In a floor robot an air duct that is open at its underside stands on the chassis floor. The joint must hold 1,500 Pa of suction. Coordinates are from the robot's centre, y forward.

The duct's foot is a 2 mm wall round a T. The wide part spans x ±66, y −69 to −52.3; the narrow part x ±27, y −133 to −69. Two chassis posts inside it, 6.2 mm across at (±18, −76), hold the foot 1.4 mm above the floor. A radius at their root widens them to 7.1 mm on the floor itself.

On the floor, bay walls begin at x ±67 near y −56, and ribs begin at x ±29 behind y −80. The joint is made once, by hand, and is only opened for repair. 50,000 a year.

A seal that only followed the wall would be a strip some 3 mm wide and over 400 mm long, which stretches and wanders when it is laid. I use a whole T-shaped sheet instead. It takes 59 cm² of foam where the strip takes 13, but it lies flat at once, and lines the duct's floor.

It is 2 mm adhesive-backed closed-cell foam, cut on a steel-rule die. An open-cell foam would let air through under the wall. The 1.4 mm gap squeezes it by 0.6 mm, or 30%. The outline stands 0.7 mm outside the duct's wall, which covers small errors in placing and still clears the bay walls by 0.3 mm and the ribs by 1.3 mm. Its corners have 1 mm radii.

Two 6.6 mm holes let the chassis posts through, and those posts also locate the sheet while it is pressed down. The holes' rims ride 0.2 mm up the radius at the posts' root; the foam gives there, and the duct's wall bears elsewhere.

The model, in build123d:

```python
"""Duct gasket. Seals the duct's foot on the chassis and lines its floor."""

import math
from build123d import *

DEEP_DRAFT = 0.6  # degrees; the default taper of posts, which this part doesn't use
BOSS_D = 6
FLOOR_Z, FLOOR_T = 11, 3
FLOOR_TOP = FLOOR_Z + FLOOR_T
BIN_Y0 = -52
BIN_Y1 = 10.5
BIN_Z1 = 69
BIN_LEAN = 3.5  # degrees; the duct's front stands parallel to the leaning rear face of the dust bin
DOOR_FLANGE = 1.5
GASKET_GAP = 2.1
DUCT_HALF = 66
DUCT_BACK = -69
PLENUM_HALF = 27
PLENUM_BACK = -133
DUCT_SCREWS = [(-18, -76), (18, -76)]
DUCT_GASKET_T, DUCT_Z = 2, FLOOR_TOP + 1.4


def slope(angle):
    return math.tan(math.radians(angle))


def bin_face(side, z):
    """The y of the bin's front (1) or rear (-1) face at a height."""
    return (BIN_Y1 if side > 0 else BIN_Y0) - side * (BIN_Z1 - z) * slope(BIN_LEAN)


def at(x=0, y=0, z=0, turn=0, flip=False):
    """A place, turned about z; flip stands the piece on its head."""
    return Location((x, y, z), (0, 0, turn)) * Rotation(180 * flip, 0, 0)


def rect(x0, x1, y0, y1, r=0):
    with BuildSketch() as outline:
        with Locations(((x0 + x1) / 2, (y0 + y1) / 2)):
            RectangleRounded(abs(x1 - x0), abs(y1 - y0), r) if r else Rectangle(abs(x1 - x0), abs(y1 - y0))
    return outline.face()


def posts(places, root, end, d, taper=DEEP_DRAFT, mode=Mode.ADD):
    """Round posts, d across at their free end and wider toward their root."""
    height, foot = abs(end - root), (Align.CENTER, Align.CENTER, Align.MIN)
    with Locations(*[at(x, y, root, flip=end < root) for x, y in places]):
        if taper:
            return Cone(d / 2 + height * slope(taper), d / 2, height, align=foot, mode=mode)
        return Cylinder(d / 2, height, align=foot, mode=mode)


def holes(places, mouth, floor, d, taper=0):
    return posts(places, mouth, floor, d, taper, Mode.SUBTRACT)


over, front = 0.7, bin_face(-1, DUCT_Z) - DOOR_FLANGE - GASKET_GAP
with BuildPart() as seal:
    with BuildSketch() as outline:
        add([rect(-DUCT_HALF - over, DUCT_HALF + over, DUCT_BACK - over, front + over), rect(-PLENUM_HALF - over, PLENUM_HALF + over, PLENUM_BACK - over, DUCT_BACK)])
        fillet(outline.vertices(), 1)
    extrude(amount=DUCT_GASKET_T)
    holes(DUCT_SCREWS, 0, DUCT_GASKET_T, BOSS_D + 0.6)

result = seal.part
```
